- Iron body of a 24 V brake magnet. It pulls an armature off a friction disc against springs, and carries the rest of the brake.
- Datum: pole face; angles round the motor axis.
- Coil: 60.1 to 83.9 mm diameter, 15 mm long, potted in. Its two-pole socket, 7 x 4.2 mm with corners rounded to 1.2 mm radius (7.3 mm across them), leaves rearward, 36 mm from the axis at 150°.
- Six springs, 6 mm across, 15.2 mm long when fitted, 86 N each, on a 93 mm circle at 30° and every 60°. They end 0.2 mm ahead of the pole face.
- Three M4 screws from the front at 0°, 120° and 240°, and three M5 from the rear at 15°, 135° and 255°, on the same circle.
- Housing: a 102 mm register, 2 mm deep, whose floor the rear face meets. Length up to 21.5 mm; beyond 21.8 mm the plate in front of the friction disc meets the sloping foot of the arm at 180°.
- A 42 mm bearing passes through in assembly.
- At 180° an arm stands 45.8 mm from the axis.
- Torque 13.5 N m; coil up to 150 °C.
- Yearly: 6,000.

Everything here is round except one flat and some holes. The body is turned from mild steel tube, which carries flux well and wastes little at the bore; a mill cuts the groove, flat and holes. Zinc plating keeps rust off the pole face.

The outside is 101.9 mm, to enter the register. The bore is 44 mm and lets the bearing through with 1 mm all round. The coil's groove runs from 60 to 84 mm and is 16 mm deep. At 21 mm length it leaves a 5 mm back, whose section at 60 mm diameter is π x 60 x 5 = 942 mm² for the flux.

The springs sit in the outer pole, in pockets 6.5 mm wide and 15 mm deep. This leaves walls of about 1.2 mm on both sides, the thinnest in the part. The flat lies 45 mm from the axis, which clears the arm by 0.8 mm and keeps 3 mm of iron outside the coil. An 8 mm hole passes the socket. Each M5 screw takes 13.5 / (3 x 0.0465) = 97 N sideways.

The part in CadQuery (millimetres):

```python
"""Brake magnet. z = 0 is the pole face."""

from math import cos, radians, sin, tan
import cadquery as cq

LEAD_IN = 0.5
PITCH = {3: 0.5, 4: 0.7, 5: 0.8, 6: 1, 10: 1.5}
LEAD_AT = 180  # degrees round the shaft at which the winding's leads pass the brake
BRAKE_D = 102
BRAKE_BORE = 44
BRAKE_L = 21
BRAKE_PLAY = 0.1
BRAKE_FLAT = 45  # leaves room for the arm at LEAD_AT
BRAKE_GROOVE = (60, 84)
BRAKE_GROOVE_DEPTH = 16
BRAKE_PCD, BRAKE_THREAD, BRAKE_DRILL = 93, 9, 11.5
SPRING_AT, SPACER_AT, BRAKE_SCREW_AT, BRAKE_LEAD_AT = LEAD_AT + 30, LEAD_AT + 60, LEAD_AT + 75, LEAD_AT - 30  # degrees round the shaft
BRAKE_LEAD_R = sum(BRAKE_GROOVE) / 4
BRAKE_LEAD_HOLE = 8
SPRINGS = 6
SPRING_POCKET_D, SPRING_POCKET_DEPTH = 6.5, 15


def polar(r, angle):
    return r * cos(radians(angle)), r * sin(radians(angle))


def circle_of(pcd, count, start=0):
    return [polar(pcd / 2, start + 360 * k / count) for k in range(count)]


def slope(length, draft):
    return length * tan(radians(draft))


BRAKE_SCREWS = circle_of(BRAKE_PCD, 3, BRAKE_SCREW_AT)
SPACERS = circle_of(BRAKE_PCD, 3, SPACER_AT)
SPRING_PLACES = circle_of(BRAKE_PCD, SPRINGS, SPRING_AT)
BRAKE_LEAD = polar(BRAKE_LEAD_R, BRAKE_LEAD_AT)


def bores(places, z, way, d, depth, thread=None):
    """Drilled holes from z, upward (way 1) or downward (-1), with a 140 degree point. thread: its length."""
    core = (d - PITCH[d] if thread else d) / 2
    outline = [(0, 0), (d / 2, 0)]
    outline += [(d / 2, thread), (core, thread)] if thread else []
    outline += [(core, depth), (0, depth + slope(core, 20))]
    hole = (
        cq.Workplane("XZ")
        .polyline([(r, z + way * h) for r, h in outline])
        .close()
        .revolve(360, (0, 0), (0, 1))
        .val()
    )
    return cq.Workplane("XY").pushPoints(places).eachpoint(lambda loc: hole.moved(loc))


def tube(outside, bore, length, edge=0.0):
    """A plain ring on z = 0, with its edges broken."""
    ring = cq.Workplane("XY").circle(outside / 2).circle(bore / 2).extrude(length)
    if edge:
        ring = ring.edges("%CIRCLE").chamfer(edge)
    return ring


def beyond_flat():
    return (
        cq.Workplane("XY")
        .box(BRAKE_D, BRAKE_D, BRAKE_L, centered=(False, True, False))
        .translate((BRAKE_FLAT, 0, 0))
        .rotate((0, 0, 0), (0, 0, 1), LEAD_AT)
    )


magnet = (
    tube(BRAKE_D - BRAKE_PLAY, BRAKE_BORE, BRAKE_L, LEAD_IN)
    .cut(tube(BRAKE_GROOVE[1], BRAKE_GROOVE[0], BRAKE_GROOVE_DEPTH))
    .cut(beyond_flat())
    .cut(cq.Workplane("XY").pushPoints(SPRING_PLACES).circle(SPRING_POCKET_D / 2).extrude(SPRING_POCKET_DEPTH))
    .cut(bores(SPACERS, 0, 1, 4, BRAKE_DRILL, BRAKE_THREAD))
    .cut(bores(BRAKE_SCREWS, BRAKE_L, -1, 5, BRAKE_DRILL, BRAKE_THREAD))
    .cut(cq.Workplane("XY").center(*BRAKE_LEAD).circle(BRAKE_LEAD_HOLE / 2).extrude(BRAKE_L))
)

result = magnet
```
